Inside a robot's spring canister, a plate on the end of the pull rod compresses two nested springs, with 24 kN on the outer and 14 kN on the inner. From the rod's 40 mm shoulder, a 24 mm end runs 58 mm on; its last 30 mm are threaded M24 and take a nut, 36 mm over flats and 21.5 mm high; the outer spring, 268 mm outside and 208 mm inside, bears 43 mm behind the shoulder, and the inner, 194 and 150 mm, 31 mm behind it. The plate travels through a bore of 281 mm, nothing may stand out behind the rod's end, and 1,000 are needed a year.

All 38 kN end on the nut, so the plate is thick there: 30 mm between shoulder and nut, and 58 mm in the ring round the nut. The nut's chamfer may leave it a bearing face of only 33.2 mm. On a ring of 33.2 by 25.2 mm, the pressure is about 38,000 / 367 mm² = 104 MPa, which ductile iron stands.

The nut sits in a 64 mm recess, and the plate's back is level with the rod's end, so nothing stands out. The rim is 272 mm across and 15 mm thick; it covers the outer spring's full wire and keeps 4.5 mm a side from the bore.

Steps of 206 and 148 mm, each 12 mm high, centre the two springs with 1 mm of play a side. Every surface is round about one axis. The blank is therefore sand-cast near to shape, to save cutting a solid disc, and turned all over.

The part in FreeCAD (millimetres):

```python
"""Spring plate."""

import FreeCAD as App
import Part
from FreeCAD import Vector

LEAD_IN = 0.5
ROD = dict(m=24, plate_end=58)
SPRING_PLATE = dict(d=272, hub=30, rim=15, boss=104, recess=64)  # cupped round the rod's nut
SPRING_SEAT = SPRING_PLATE["rim"] - ROD["plate_end"]  # from the rod's shoulder
OUTER_SPRING, INNER_SPRING = dict(d=268, wire=30, inset=0), dict(d=194, wire=22, inset=12)
SPIGOTS = [(spring["d"] - 2 * spring["wire"] - 2, spring["inset"] + INNER_SPRING["inset"]) for spring in (OUTER_SPRING, INNER_SPRING)]  # diameter of the steps that centre the springs, and height of each step's top over the outer spring's seat


def contour(start, steps, side):
    """The (radius, z) points of a stepped outside (side 1) or bore (side -1), with a lead-in at each edge."""
    points = []
    for k, (d, end) in enumerate(steps):
        edge = [not 0 <= n < len(steps) or side * (d - steps[n][0]) > 4 * LEAD_IN for n in (k - 1, k + 1)]
        points += [(d / 2 - side * LEAD_IN, start), (d / 2, start + LEAD_IN)] if edge[0] else [(d / 2, start)]
        points += [(d / 2, end - LEAD_IN), (d / 2 - side * LEAD_IN, end)] if edge[1] else [(d / 2, end)]
        start = end
    return points


def turned(start, outside, inside):
    points = contour(start, outside, 1) + contour(start, inside, -1)[::-1]
    section = [Vector(r, 0, z) for r, z in points]
    face = Part.Face(Part.makePolygon(section + section[:1]))
    return face.revolve(Vector(0, 0, 0), Vector(0, 0, 1), 360)


# steps of (diameter, up to z)
outside = [(SPRING_PLATE["d"], SPRING_SEAT), *[(d, SPRING_SEAT + height) for d, height in SPIGOTS], (SPRING_PLATE["boss"], 0)]
inside = [(SPRING_PLATE["recess"], -SPRING_PLATE["hub"]), (ROD["m"] + 0.2, 0)]

result = turned(-ROD["plate_end"], outside, inside)
Part.show(result)
```
